A track beam on a small crawler has two upright side plates, with the rollers' axles between them. The outer plate needs a tie to the inner one, which is fixed to the chassis.

- The side plates are 6 mm thick and 116 mm apart inside.
- Their top edges are level and 831 mm long, with corners rounded to 6 mm.
- The tie must not stand above those edges, because the track's guide horns pass overhead.
- A cross plate stands between the sides, 262 to 274 mm from the rear end of the edges. Its top is 6 mm below them.
- The roller axles lie 139 mm below the edges. In a turn they bring a side load of 4 kN, spread along the beam. Count on no help from the axles.
- Mud and water lie on it.
- 400 are needed a year.

The tie is a flat plate of S235, laser cut and welded between the side plates. At 116 mm wide it fills the gap. At 819 mm long it stops 6 mm short of each end, clear of the rounded corners.

Thickness is bounded from both sides. The cross plate leaves 6 mm below the top edges. The side load acts 136 mm below the middle of a 6 mm plate and bends it across its width: 4,000 N × 136 mm / (819 × 6² / 6) = 111 MPa, under half of the steel's 235 MPa yield. A 4 mm plate would reach about 250 MPa and yield. So it is 6 mm, flush on top and resting on the cross plate.

The corners have a 2 mm radius. There are no holes or folds.

CAD program (build123d, mm):

```python
"""Beam top. Front is +y: the side plates' top edges run from y = 107 at the rear to y = 938, level with the plate's top at z = 6; x = 0 is midway between the sides."""

from build123d import *

BEAM_T = 6
BEAM_IN = 58
BEAM_Y = (-80, 107, 938)


def outline(points, radius=0, holes=(), d=0):
    """A plate's outline with rounded corners and round holes of one size."""
    with BuildSketch() as plate:
        Polygon(*(points if sum(a[0] * b[1] - b[0] * a[1] for a, b in zip(points, points[1:] + points[:1])) > 0 else points[::-1]), align=None)
        if radius:
            fillet(plate.vertices(), radius)
        if holes:
            with Locations(*holes):
                Circle(d / 2, mode=Mode.SUBTRACT)
    return plate.sketch


def corners(x0, x1, y0, y1):
    return [(x0, y0), (x1, y0), (x1, y1), (x0, y1)]


points = corners(-BEAM_IN, BEAM_IN, BEAM_Y[1] + 6, BEAM_Y[2] - 6)
t = BEAM_T
radius = 2
holes = ()
d = 0

with BuildPart() as flat:
    extrude(outline(points, radius, holes, d), t, dir=(0, 0, 1))

result = flat.part
```
